Inner door of a toy car's battery box; it keeps water out to 0.3 m. Children's parents open it for every charge, 100,000 cars a year.

From the centre of the box's mouth plane, in mm:
- Mouth 45.6 x 29.2, corner radius 8.3, in a 1.5 wall.
- Brass M2.5 nuts at x ±26.3, sunk 4.5 behind the plane. In front of each, the box's face has a recess for a washer, 4.8 wide and 0.6 deep. Toy rules want a tool to open the door, and screws that stay with it.
- A silicone ring of 2 mm cord seals against the mouth's inner wall and must leave with the door.
- The battery ends 5.9 inside the plane. Between it and the door lies a connector pair, 5.2 thick, 10.2 high and 22 long, which the door should hold.
- Outside, an outer cap leaves 12 of height within a 13 mm circle at the centre, 4 over the nuts, and 2 elsewhere. The outline must stay within ±16.5 of height, and in a 53 mm circle or, over a height of ±5, within x ±29.7.

Groove, clip and grip in one cheap piece point to a moulding. I use ABS, with slides in the tool for the groove and the grip's waist.

A 1.6 mm plate covers the mouth and its wall, with an ear at each side for a screw. The 2.7 mm holes let an M2.5 screw with a thin neck pass, so a washer behind the ear can keep it captive.

A spigot 4 mm deep enters with 0.25 mm of play. Its groove is 2.4 mm wide and leaves 1.7 mm to the wall, so the ring is squeezed 15%. The spigot is hollow, with 1.3 mm behind the groove, which avoids a thick section that would sink.

Two jaws, 10.08 mm apart at their root, pinch the 10.2 mm connectors. They end 0.3 mm short of the battery and so stop it from sliding. Outside stands a tab 9.5 mm wide with lipped edges, because wet fingers must pull against the ring's friction.

The part in build123d (millimetres):

```python
"""Battery cover. z = 0 bears on the mouth of the battery box. The ring stays in the spigot's groove, and a lipped tab pulls the cover off."""

import math
from build123d import *

CAPTIVE_HOLE = 2.7
CORE_WALL = 1.5
NECK_Y = -30
HATCH = (45.6, 29.2, 8.3)
COVER_SCREW_X = 26.3
COVER_T = 1.6
SPIGOT_L, SPIGOT_PLAY, COVER_GROOVE, COVER_GROOVE_Z = 4, 0.25, 1.7, (-0.6, -3)  # the ring is squeezed 15% and fills 77% of its groove
TAB_W, TAB_H = 9.5, 9.3
PACK_Y = -24.1
LINK_H = 10.2


def both(half):
    return [*half, *[(-p[0], *p[1:]) for p in reversed(half)]]


def box(x0, x1, y0, y1, *radius):
    return [(x0, y0, *radius), (x1, y0, *radius), (x1, y1, *radius), (x0, y1, *radius)]


def slope(degrees):
    return math.tan(math.radians(degrees))


def outline(points, inset=0.0, z=0.0):
    """A closed wire through corners at height z, moved in by inset."""
    if sum(a[0] * b[1] - a[1] * b[0] for a, b in zip(points, [*points[1:], points[0]])) < 0:
        points = points[::-1]
    spots, corners = [Vector(p[0], p[1], z) for p in points], []
    for k, spot in enumerate(spots):
        a, b = (spot - spots[k - 1]).normalized(), (spots[(k + 1) % len(spots)] - spot).normalized()
        turn = math.atan2(a.cross(b).Z, a.dot(b))
        corner = spot + Vector(0, 0, 1).cross(a + b) * (inset / (1 + math.cos(turn)))
        if len(points[k]) < 3:
            corners.append([corner])
            continue
        r = max(points[k][2] - inset * math.copysign(1, turn), 0.2)
        reach = r * math.tan(abs(turn) / 2)
        corners.append([corner - a * reach, corner + (b - a).normalized() * r * (1 / math.cos(turn / 2) - 1), corner + b * reach])
    edges = []
    for before, corner in zip([corners[-1], *corners], corners):
        edges.append(Edge.make_line(before[-1], corner[0]))
        if len(corner) == 3:
            edges.append(Edge.make_three_point_arc(*corner))
    return Wire(edges)


def prism(points, z0, z1, draft=0.0, inset=0.0):
    """The outline at z0, narrowing by the draft toward z1."""
    if not draft:
        return Solid.extrude(Face(outline(points, inset, z0)), (0, 0, z1 - z0))
    return Solid.make_loft([outline(points, inset, z0), outline(points, inset + abs(z1 - z0) * slope(draft), z1)], ruled=True)


def turned(profile):
    """A profile of (r, z) corners, revolved about z."""
    return Solid.revolve(Plane.XZ * Face(outline(profile)), 360, Axis.Z)


def peg(d, z0, z1, draft=0.6, at=(0, 0), lead=0.0):
    """A round boss or core pin of diameter d at z0, narrowing toward z1; lead is a chamfer that flares at z0."""
    way, r = math.copysign(1, z1 - z0), d / 2
    mouth = [(r + lead, z0), (r - lead * slope(draft), z0 + way * lead)] if lead else [(r, z0)]
    return turned([(0, z0), *mouth, (r - abs(z1 - z0) * slope(draft), z1), (0, z1)]).translate((*at, 0))


def sideways(shape, side):
    """Turns a shape so that, for side 1, its x, y and z come to lie along y, z and x."""
    return shape.moved(SIDE[side])


SIDE = {1: Plane.YZ.location, -1: Rot(0, 180, 0) * Plane.YZ.location}


def hatch_outline():
    w, h, r = HATCH
    return box(-w / 2, w / 2, -h / 2, h / 2, r)


reach, high, (top, bottom), crest = NECK_Y - PACK_Y + 0.3, LINK_H / 2, COVER_GROOVE_Z, COVER_T + TAB_H
ear = COVER_SCREW_X + 2.9
tab = [(1.6, COVER_T), (1.55, COVER_T + 1.2), (0.8, COVER_T + 2.4), (0.8, crest - 2.4), (1.7, crest - 1.6), (1.6, crest, 0.6)]
with BuildPart() as cover:
    add([prism(hatch_outline(), 0, COVER_T, 1, -CORE_WALL), prism(box(-ear, ear, -3.5, 3.5, 3), 0, COVER_T, 1)])
    add([prism(hatch_outline(), 0, top, inset=SPIGOT_PLAY), prism(hatch_outline(), top, bottom, inset=COVER_GROOVE), prism(hatch_outline(), bottom, -SPIGOT_L, 12, SPIGOT_PLAY)])
    add(prism(hatch_outline(), 0, -SPIGOT_L, -1, COVER_GROOVE + 1.3), mode=Mode.SUBTRACT)
    add([prism(box(-9, 9, s * (high - 0.06), s * (high + 1.4)), 0, reach + 1, 0.55) + prism(box(-9, 9, s * (high - 0.06), s * (high + 1.4)), reach + 1, reach, 15, 0.045)
         for s in (1, -1)])  # these jaws pinch the battery plug and socket, and stop the pack
    add(sideways(prism(both(tab), -TAB_W, TAB_W), 1) & prism(box(-TAB_W / 2, TAB_W / 2, -3, 3), COVER_T, crest, 1))
    add([peg(CAPTIVE_HOLE, COVER_T, 0, 0, (x, 0), 0.2) for x in (-COVER_SCREW_X, COVER_SCREW_X)], mode=Mode.SUBTRACT)

result = cover.part
```
